The moving link between a robot's shoulder and elbow has to be light, since it starts and stops at every pick. Forty are needed a year.

Distances are from the shoulder's axis. The shoulder's hub ends in a flat collar at 16 mm, and the elbow's in one at 121 mm. From each collar a square spigot, 11.7 mm across with 1 mm corner radii, points 22 mm toward the other. Each has a cross hole for an M3 bolt, 15 mm from its collar and parallel to the shoulder's axis. Joints are bonded with 0.15 mm of epoxy a side.

At the end of its swing the link's underside meets a rubber buffer 22 mm from the axis, with up to 520 N. That face must lie 7.5 mm below the centre line.

The drive gives 2.8 N m. Someone may push the elbow, at 135 mm, sideways with 150 N.

Square spigots and a flat buffer face suit a stock square tube, so the link is a 105 mm length of 15 x 15 x 1.5 mm tube in 6063-T6. It is sawn, drilled in one jig and anodised.

The 12 mm bore gives the epoxy its 0.15 mm. The 15 mm outside puts the buffer's face 7.5 mm below the centre line. The buffer strikes 6 mm inside the tube's end, where the spigot backs the wall.

The hand's push is the worst bending. At the first bolt hole it is 150 × 104 = 15.6 N m, about 60 MPa in the drilled section, without counting the spigot. The drive's 2.8 N m adds under 10 MPa.

The two 3.4 mm holes are 15 mm from the ends. Drilling them in one jig keeps them parallel, but the M3 bolts have 0.4 mm of play in them and can't line up shoulder and elbow: within the epoxy's gap, each can twist by 1.8°. While the epoxy cures, both must sit on a jig's two parallel pins, one through the shoulder's bore and one, free to slide along the link, through the elbow's.

The part in CadQuery (millimetres):

```python
"""Upper arm. x = 0 is the end at the shoulder's collar, 16 mm from the shoulder's axis; z is parallel to that axis."""

import cadquery as cq

ARM = 135
CLEAR_M3 = 3.4
HUB_NECK = 16
TUBE, TUBE_WALL, TUBE_CORNER, TUBE_HOLE = 15, 1.5, 1.5, 15
ELBOW_NECK = 14
TUBE_L = ARM - HUB_NECK - ELBOW_NECK

arm = (
    cq.Workplane("YZ")
    .rect(TUBE, TUBE)
    .extrude(TUBE_L)
    .edges("|X")
    .fillet(TUBE_CORNER)
    .faces(">X")
    .workplane()
    .rect(TUBE - 2 * TUBE_WALL, TUBE - 2 * TUBE_WALL)
    .cutThruAll()
)

holes = (
    cq.Workplane("XY")
    .pushPoints([(TUBE_HOLE, 0), (TUBE_L - TUBE_HOLE, 0)])
    .circle(CLEAR_M3 / 2)
    .extrude(TUBE, both=True)
)

result = arm.cut(holes)
```
